This panel closes one flank of a four-drawer filing cabinet and forms the edge beside its drawer fronts; with two per cabinet we need 40,000 a year. Measured from the case's front outer corner at floor level, it runs from 2 mm up to 1317, where the top rests on it, and 590 back. The drawer fronts begin 23 mm in and want a 3 mm gap; rubber bumpers 5 wide, centred 27 mm in, land on the panel 31.3 mm back when a 62 kg drawer is pushed shut. Sheet-steel uprights, starting 33 mm back, are spot welded to its inner face, and so is the back sheet, whose outer face lies 589.2 mm back and which needs a 12 mm lap. It stands indoors, in full view.

Nothing in the brief changes along the height, so the panel can be one constant section without holes. At 40,000 a year that suits roll forming from 0.8 mm DC01 coil, cut to length and powder coated after the case is welded.

The front edge is a face 20 mm wide, which leaves the 3 mm gap to the drawer fronts. It returns 31.3 mm into the case and ends in a lip 10 mm wide. The lip covers 20 to 30 mm from the outside, so the bumpers, at 24.5 to 29.5, land wholly on it. It ends just in front of the uprights. The return and lip also stiffen the visible edge.

At the rear an 18 mm flange laps outside the back sheet, more than the 12 mm that the welder needs. Because both ends are the same, the panel turned upside down fits the other flank, and one set of rolls makes both.

CAD program (OpenSCAD, mm):

```openscad
/*
Side. Turned upside down, the right side is the left one.

Drawn as the right side: x = 0 is its outer face, y = 0 its front, z = 0 its mid-height, 659.5 above the floor.
*/

$fn = 96;

HEIGHT = 1357;
DEPTH = 590;
TOP_H = 40;
EDGE_W = 20;
T = 0.8;
FACE_T = 1;
FRAME_T = 1.5;
FLANGE = 18;
STOP_W = 10;
SKIN_Z = 2;
SIDE_H = HEIGHT - TOP_H;
SIDE_L = SIDE_H - SKIN_Z;
RECESS_D = 20;
BUMPER_H = 8;
FRONT_T = RECESS_D + FACE_T + T;
STOP_Y = FRONT_T + FRAME_T + BUMPER_H;

// Centres of the bends, T from the inside of the sheet and 2 * T from its outside
stop_bend = [-EDGE_W - T, STOP_Y - T];
edge_bend = [-EDGE_W + 2 * T, 2 * T];
front_bend = [-2 * T, 2 * T];
back_bend = [-2 * T, DEPTH - 2 * T];

// Quarter turn from angle a to angle b
function arc(centre, r, a, b) =
    let (n = $fn / 4)
    [for (i = [0 : n]) let (t = a + (b - a) * i / n) centre + r * [cos(t), sin(t)]];

module profile() {
    polygon(concat(
        [[-EDGE_W - STOP_W, STOP_Y]],
        arc(stop_bend, T, 90, 0),
        arc(edge_bend, 2 * T, 180, 270),
        arc(front_bend, 2 * T, 270, 360),
        arc(back_bend, 2 * T, 0, 90),
        [[-FLANGE, DEPTH], [-FLANGE, DEPTH - T]],
        arc(back_bend, T, 90, 0),
        arc(front_bend, T, 360, 270),
        arc(edge_bend, T, 270, 180),
        arc(stop_bend, 2 * T, 0, 90),
        [[-EDGE_W - STOP_W, STOP_Y + T]]
    ));
}

module side() {
    linear_extrude(height = SIDE_L, center = true)
        profile();
}

side();
```
